A plush-covered toy mouse, 40 mm wide and 29 mm high, needs ears: 200,000 a year, one design for left and right.

- Each ear stands on the head over a 2.3 mm hole. The hole passes through 1.0 mm of plush, where it is round, and 1.1 mm of rigid ABS shell, where it is nearly square.
- Datum: the point where the hole's axis meets the shell's inside face. That face leans 20° from square to the axis.
- The inside of the shell can be reached with a tool before the body is closed.
- Children of 3 and up will pinch, bend and pull the ear. It must spring back, have no hard edge, and not come out.
- It should read as an open, upright mouse ear, with its foot hidden in the pile.

The ear is bent all day and must not hurt, so I mould it in soft TPU. It is an oval cup, 6.6 mm wide, 8.8 high and about 2 deep, 1 mm thick at the bottom, with a rounded rim.

The peg is 2.2 mm thick, free in the 2.3 mm hole, and sits 2.4 mm below the cup's middle, so the ear rises from its foot. The cup's back, at its deepest, stands 1.8 mm above the datum. Plush and shell together are thicker than that, so the foot sinks into the pile.

Glue alone is a poor bet on soft TPU. The peg is moulded straight, pushed through, and melted with a hot punch into a head 4 mm across and 1.2 mm high. The model shows the ear after that. The head takes 13.4 mm³ and the peg's section is 3.8 mm², so the mould must make the straight peg long enough to stand about 3.5 mm past the datum. The head is tilted 20° to lie flat on the shell's inside face, and overlaps the hole by about 0.8 mm at its sides and 0.3 mm at its corners. The pull it stands has to be tested.

The model, in build123d:

```python
"""Ear, drawn with its peg already staked.

Origin: the middle of the cup, 0.25 mm below the top of its rim; z points out of the head along the hole's axis, y up the ear.
The brief's datum is at (0, -2.4, -3.6).
"""

from build123d import *

DOWN = (Align.CENTER, Align.CENTER, Align.MAX)
LEAD_IN = 0.2
EAR_W, EAR_H, EAR_DEPTH, EAR_WALL = 6.6, 8.8, 1.8, 1.0
EAR_PEG_DOWN, EAR_PEG_D, EAR_PEG = 2.4, 2.2, 3.6  # passes freely through its hole
EAR_HEAD_D, EAR_HEAD_H, EAR_HEAD_TILT = 4, 1.2, 20  # the peg's end is heat-staked against the inside of the shell


def ear_with_peg(length):
    lip = EAR_WALL / 2
    with BuildPart() as ear:
        with BuildSketch(Plane.XZ):
            with BuildLine():
                back = Spline((0, -EAR_DEPTH), (EAR_W / 2, -lip / 2), tangents=((1, 0), (0, 1)), tangent_scalars=(1.6, 0.8))
                rim = JernArc(back @ 1, (0, 1), lip, 150)
                bowl = Spline(rim @ 1, (0, EAR_WALL - EAR_DEPTH), tangents=(rim % 1, (-1, 0)))
                Line(bowl @ 1, back @ 0)
            make_face()
        revolve(axis=Axis.Z)
        scale(by=(1, EAR_H / EAR_W, 1), about=(0, 0, 0))
        with Locations((0, -EAR_PEG_DOWN, -EAR_DEPTH / 2)):
            Cylinder(EAR_PEG_D / 2, length - EAR_DEPTH / 2, align=DOWN)
        chamfer(ear.edges().sort_by(Axis.Z)[0], LEAD_IN)
    return ear.part


with BuildPart() as head:
    Cylinder(EAR_HEAD_D / 2, EAR_HEAD_H, align=DOWN)
    fillet(head.edges().sort_by(Axis.Z)[0], EAR_HEAD_H * 0.7)
with BuildPart() as ear:
    add(ear_with_peg(EAR_PEG + EAR_HEAD_H / 2))
    with Locations(Location((0, -EAR_PEG_DOWN, -EAR_PEG), (-EAR_HEAD_TILT, 0, 0))):
        add(head.part)

result = ear.part
```
